Design the canopy that closes a toy quadcopter's body and keeps its motors in when it falls 2 m.

Datum: middle of the seam, z up, nose -y, millimetres.
- Lower body's rim, z = 0: a cross, waist 13 from the middle, arms 6.6 wide, ending in discs of diameter 9.2 at (±17.5, ±17.5).
- Motors there: diameter 6.0, front face z = 5.4, bearing nose 2.2 across.
- Propellers: hubs start at z = 7, blades at z = 8.4.
- Screws: 1.4, 17 out on the diagonals, reaching z = 3.2.
- Board: 22.8 square, top z = 0.8; hold its corners down.
- On it: charging socket 3.4 x 6.2 x 3 at (1.7, -9.8), opening at the nose; nose lamps at x = ±5.1; tail switch lever 1.3 wide, travel 1.5, up to z = 1.9.
- Dock fingers, |y| < 5.2, hook inward at 45° from x = ±13.8, z = 3, as far as x = ±12.1.
- 100,000 a year.

The canopy is a shell about 1 mm thick, moulded in ABS with its parting at the rim, so the core forms all the inside in one pull. Its sides draw in as they rise and the top is slightly domed. It stays below 7 mm, clear of the blades.

A cap at the end of each arm covers the motor. It stops 0.2 mm above the can's face, so it traps the motor without clamping it, and its top at z = 6.6 leaves 0.4 mm under the propeller's hub. Three small windows in each cap let the two mould halves meet there.

Four bosses of 3.1 mm take the screws in 1.1 mm pilot holes, which the screws enter by 3.2 mm, point included. Ribs beside them press on the board's corners. Another rib stands 0.15 mm behind the charging socket and backs it when the plug is pushed in hard.

Notches in the rim serve socket, lamps and switch without slides. Two ribs on each flank, sloped at 45 degrees on top, give the dock's hooks their hold.

The part in CadQuery (millimetres):

```python
"""Upper body."""

import math
import cadquery as cq

LOW = (True, True, False)
SIDES = (-1, 1)
WALL = 1
MOTOR_PITCH = 35
ARM = MOTOR_PITCH / math.sqrt(2)
ARM_ANGLES = (45, 135, 225, 315)
WAIST, ARM_HALF = 13, 3.3
CANOPY = [(0, 0, 0), (2, 0.35, 0.2), (4.5, 1.6, 0.85), (7.2, 4, 1.9)]  # z, and how far waist and arms have drawn in
CANOPY_Z, CANOPY_CROWN, CANOPY_ROUND = 6.8, 90, 1.5
TUB_DEPTH = 2.8
MOTOR_D = 6
MOTOR_FACE_Z = 5.4
MOTOR_NOSE_D = 2.2
MOTOR_END_PLAY = 0.2
POD_D = 8
POD_BAND_D = 9.2
POD_BAND_Z = 1.8
CAP_Z = MOTOR_FACE_Z + MOTOR_END_PLAY + WALL
CAP_WINDOW_WIDTH, CAP_WINDOW_R, CAP_WINDOW_Z = 1.8, 2.4, 4.4
SCREW_R = 17
SCREW_LENGTH = 6
PILOT_D = 1.1
BOSS_D = 3.1
RIDE_X, RIDE_Y, RIDE_Z, RIDE_WALL, RAMP_Z = 13.8, 3.4, 3, 1.2, -12  # ribs on the waist: the dock's fingers ride up them and hook over their tops
BOARD_THICKNESS = 0.8
PIN_R = 13.6
SWITCH_SIZE = (6.7, 2.6, 1.4)
SWITCH_TRAVEL = 1.5
LEVER_SIZE = (1.3, 3, 0.8)
JACK_AT = (1.7, -9.8)
JACK_SIZE = (3.4, 6.2, 3)
EYE_X, EYE_SIZE = 5.1, 1.2  # openings for the nose lamps
HOOK_Y = 12.1


def on_arms(radius, z=0.0):
    """A place on each arm; its x points outward."""
    return cq.Workplane(origin=(0, 0, z)).polarArray(radius, ARM_ANGLES[0], 360, len(ARM_ANGLES))


def flared_block(length, width, height, angle):
    """A block that widens upward on all four sides, with sharp corners."""
    growth = 2 * height * math.tan(math.radians(angle))
    return (
        cq.Workplane()
        .rect(length, width)
        .workplane(offset=height)
        .rect(length + growth, width + growth)
        .loft(ruled=True)
    )


def cross_outline(waist, arm_half, z):
    """The body's X: four hollow arcs between arms that end on the motors' axes."""
    edges = []
    for angle in ARM_ANGLES:
        turn = cq.Location(cq.Vector(0, 0, 0), cq.Vector(0, 0, 1), angle)
        a, b, c, d = (
            cq.Vector(*(turn * cq.Location(cq.Vector(x, y, z))).toTuple()[0])
            for x, y in ((ARM, -arm_half), (ARM, arm_half), (waist / math.sqrt(2),) * 2, (arm_half, ARM))
        )
        edges += [cq.Edge.makeLine(a, b), cq.Edge.makeThreePointArc(b, c, d)]
    return cq.Wire.assembleEdges(edges)


def canopy(wall):
    """The upper body's form, wall inside its outer skin."""
    rows = [cross_outline(WAIST - waist - wall * (1 + z / 24), ARM_HALF - arm - wall, z) for z, waist, arm in CANOPY]
    crown = (
        cq.Workplane()
        .sphere(CANOPY_CROWN - wall)
        .rotate((0, 0, 0), (0, 1, 0), 90)
        .translate((0, 0, CANOPY_Z - CANOPY_CROWN))
    )
    return (
        cq.Workplane(obj=cq.Solid.makeLoft(rows))
        .intersect(crown)
        .faces("%SPHERE")
        .edges()
        .filter(lambda e: e.Length() > 10)
        .fillet(CANOPY_ROUND - wall)
    )


def rim_notches():
    """Openings in the upper body's rim: the switch's lever at the tail, two lamps and the charging socket at the nose."""
    eyes = (
        cq.Workplane(origin=(0, -WAIST, 0))
        .pushPoints([(side * EYE_X, 0) for side in SIDES])
        .box(EYE_SIZE, 4, BOARD_THICKNESS + EYE_SIZE, centered=LOW)
    )
    jack = cq.Workplane(origin=(JACK_AT[0], JACK_AT[1] - JACK_SIZE[1] / 2, 0)).box(
        JACK_SIZE[0] + 0.3, JACK_SIZE[1], BOARD_THICKNESS + JACK_SIZE[2] + 0.15, centered=LOW
    )
    return (
        cq.Workplane(origin=(0, WAIST, 0))
        .box(LEVER_SIZE[0] + SWITCH_TRAVEL + 0.4, 4, BOARD_THICKNESS + SWITCH_SIZE[2], centered=LOW)
        .union(eyes)
        .edges("|Y and (not <Z)")
        .fillet(0.5)
        .union(jack)
    )


def waist_ribs(profile, parting):
    """Two ribs on each side of the waist, drafted from that height."""
    sides = (
        cq.Workplane("XZ")
        .polyline(profile)
        .close()
        .extrude(RIDE_Y + RIDE_WALL, both=True)
        .mirror("YZ", union=True)
    )
    return (
        cq.Workplane(origin=(0, 0, parting))
        .rarray(1, 2 * RIDE_Y, 1, 2)
        .rect(2 * RIDE_X + 2, RIDE_WALL)
        .extrude(-RAMP_Z, taper=0.6)
        .intersect(sides)
    )


def cap_bores():
    bore = cq.Workplane(obj=cq.Solid.makeCone(MOTOR_D / 2 + 0.09, MOTOR_D / 2 + 0.02, CAP_Z - WALL)).union(
        cq.Workplane(obj=cq.Solid.makeCone(MOTOR_D / 2 + 0.4, MOTOR_D / 2, 0.4))
    )
    return on_arms(ARM).eachpoint(lambda loc: bore.val().moved(loc))


def make_upper_body():
    outside, room, middle = canopy(0), canopy(WALL), canopy(WALL / 2)
    top = RIDE_Z + RIDE_X - HOOK_Y - 0.1
    catches = waist_ribs([(WAIST - 2, 0), (RIDE_X, 0), (RIDE_X, RIDE_Z), (HOOK_Y + 0.1, top), (WAIST - 2, top)], 0)

    window = flared_block(3, CAP_WINDOW_WIDTH, 3, 3).val()
    windows = (
        cq.Workplane(origin=(0, 0, CAP_WINDOW_Z))
        .polarArray(CAP_WINDOW_R + 3 / 2, -90, 180, 3)
        .eachpoint(lambda loc: window.moved(loc))
    )
    nose = cq.Workplane(origin=(0, 0, MOTOR_FACE_Z - 0.5)).circle(MOTOR_NOSE_D / 2 + 0.15).extrude(2)
    cap = (
        cq.Workplane("XZ")
        .polyline([(0, 0), (POD_BAND_D / 2, 0), (POD_BAND_D / 2 - 0.05, POD_BAND_Z), (POD_D / 2 + 0.1, POD_BAND_Z + 0.5), (POD_D / 2, CAP_Z), (0, CAP_Z)])
        .close()
        .revolve(360, (0, 0, 0), (0, 1, 0))
        .faces(">Z")
        .edges("%CIRCLE")
        .fillet(WALL)
        .cut(windows)
        .cut(nose)
    )

    boss = cq.Solid.makeCone(BOSS_D / 2, BOSS_D / 2 + 0.07, CANOPY_Z)
    board_rib = flared_block(SCREW_R - PIN_R, WALL, CANOPY_Z, 0.6).val()  # ribs that hold the board down
    board_ribs = on_arms(PIN_R - 0.7 + (SCREW_R - PIN_R) / 2, BOARD_THICKNESS).eachpoint(lambda loc: board_rib.moved(loc))
    jack_rib = flared_block(JACK_SIZE[0], WALL, CANOPY_Z, 0.6).translate(  # and one that backs the charging socket
        (JACK_AT[0], JACK_AT[1] + JACK_SIZE[1] / 2 + 0.15 + WALL / 2, BOARD_THICKNESS + JACK_SIZE[2] / 2)
    )
    bosses = (
        jack_rib
        .union(board_ribs)
        .union(on_arms(SCREW_R).eachpoint(lambda loc: boss.moved(loc)))
        .intersect(middle)
    )

    pilot = cq.Solid.makeCone(PILOT_D / 2 + 0.02, PILOT_D / 2 - 0.02, SCREW_LENGTH - TUB_DEPTH + 0.6)
    return (
        outside
        .union(catches)
        .union(on_arms(ARM).eachpoint(lambda loc: cap.val().moved(loc)))
        .cut(room)
        .cut(cap_bores())
        .cut(rim_notches())
        .union(bosses)
        .cut(on_arms(SCREW_R).eachpoint(lambda loc: pilot.moved(loc)))
    )


result = make_upper_body()
```
